Two round covers close the service openings of a robot's arm, and each needs a gasket: 300 a year.

The cover is 2 mm aluminium sheet, Ø150. The opening under it is Ø116, in a flat face. Four M4 screws stand at (±51, ±45) from the centre, so up to 102 mm of thin sheet spans from one to the next. Their threads run right through into the arm, and thread locker, put on afresh at each closing, seals them. The fitter draws the screws down until the cover stands 1 mm off the face.

It must keep out dust and splashed water (IP64) all the way round, and survive being opened for greasing. One cover faces up, the other down.

The thin cover decides this. Solid rubber pushes back hard enough to bow 2 mm sheet between screws 102 mm apart, and the seal would open there. Soft closed-cell foam needs only about 35 kPa at a quarter's squeeze: on a ring of 7,100 mm² that is 250 N, or 62 N a screw.

I make it 1.5 mm thick. At the screws it closes to 1 mm, by a third of its thickness, so some bow between them still leaves it squeezed. Closed cells keep water from soaking through.

The ring fills the whole land from Ø116 to Ø150. The 4.5 mm screw holes leave nearly 8 mm of foam on the inside, which is the seal that counts. It is laser-cut from sheet, so no cutting die is needed.

The part in CadQuery (millimetres):

```python
"""Cover gasket."""

import cadquery as cq

CLEAR = {3: 3.4, 4: 4.5, 5: 5.5, 6: 6.6, 8: 9, 12: 13.5}  # clearance holes
COVER_FOAM = 1.5  # under the thin covers the gasket is soft closed-cell foam, which stays squeezed between their screws
COVER_D, COVER_OPENING_D = 150, 116
COVER_SCREWS = [(x, y) for x in (-51, 51) for y in (-45, 45)]

result = (
    cq.Workplane("XY")
    .circle(COVER_D / 2)
    .circle(COVER_OPENING_D / 2)
    .pushPoints(COVER_SCREWS)
    .circle(CLEAR[4] / 2)
    .extrude(COVER_FOAM)
)
```
